The fixed axle of a wheel-hub motor lies in an open slot on the underside of an aluminium arm. Design the piece that closes the slot and keeps the axle from turning.

From the axle's centre line, at the middle of the arm's width, x along the robot, y along the axle, z up:

- The axle is 15 mm in diameter, with a flat facing down at z -6, from y -19.5 to 19.5. Beyond it, on the wheel's side, is a 22 mm collar. A 9.6 mm bore for the motor's leads runs up the axle from y -19.5 to 0.5.
- The arm is 35 mm wide in y; its underside is at z -5.7.
- The arm has four M6 threads at x ±16, y ±9, opening downward. In aluminium they are tightened to 6 N m.
- The motor's reaction torque peaks at 15 N m, either way.
- The piece is fitted from below through an opening 56 mm wide in x. The wheel begins at y 25 on one side.
- It hangs near the floor and gets wet.

Each robot has two such axles: 2,400 pieces a year.

A flat block across the axle's flat does both jobs: it clamps, and it stops rotation. The underside of the arm lies 0.3 mm above the flat, so the screws load the axle and not the arm.

At 6 N m an M6 pulls about 5 kN, so four press with 20 kN. The flat is 9 mm wide. It stays in full contact up to 20 kN × 9 / 6 = 30 N m, twice the peak torque.

The axle itself is a weak spot. Along half of the cap's width its bore leaves only 6 - 4.8 = 1.2 mm of steel at the flat, and the sums here don't cover that wall. The motor's maker must confirm that it bears the 20 kN before the cap is made.

That clamping force sets the thickness. Between screws 32 mm apart, the plate bends with about 138 N m. At 37 mm wide and 10 mm thick that is 223 MPa, within the 355 MPa of S355. An 8 mm plate would see 348 MPa, practically its yield point.

The outline is 50 × 37 mm with 5 mm corners. It passes the opening with 3 mm a side and covers the arm's full width. The piece is laser cut, its 6.6 mm holes are drilled, and zinc keeps off the rust.

The model, in build123d:

```python
"""Axle cap. Bears on the axle's flat, its screws at 6 N m. Here z 0 is its underside, which lies at z -16 from the axle's centre."""

from build123d import *

def grid(length, width, x=0, y=0):
    """The four corners of a hole pattern."""
    return [(x + i * length / 2, y + j * width / 2) for i in (-1, 1) for j in (-1, 1)]


CLEAR = {2.2: 2.5, 2.9: 3.2, 3: 3.4, 3.5: 4.2, 4: 4.5, 5: 5.5, 6: 6.6}
ARM_WIDTH = 35
CAP_T = 10
CAP_LENGTH = 50
CAP_SCREWS = grid(32, 18)


def holes(d, points, plane=Plane.XY, depth=400):
    """Holes square to a plane, reaching depth to either side of it."""
    with Locations(*[plane.location * Pos(*p) for p in points]):
        Cylinder(d / 2, 2 * depth, mode=Mode.SUBTRACT)


with BuildPart() as cap:
    with BuildSketch():
        RectangleRounded(CAP_LENGTH, ARM_WIDTH + 2, 5)
    extrude(amount=CAP_T)
    holes(CLEAR[6], CAP_SCREWS)

result = cap.part
```
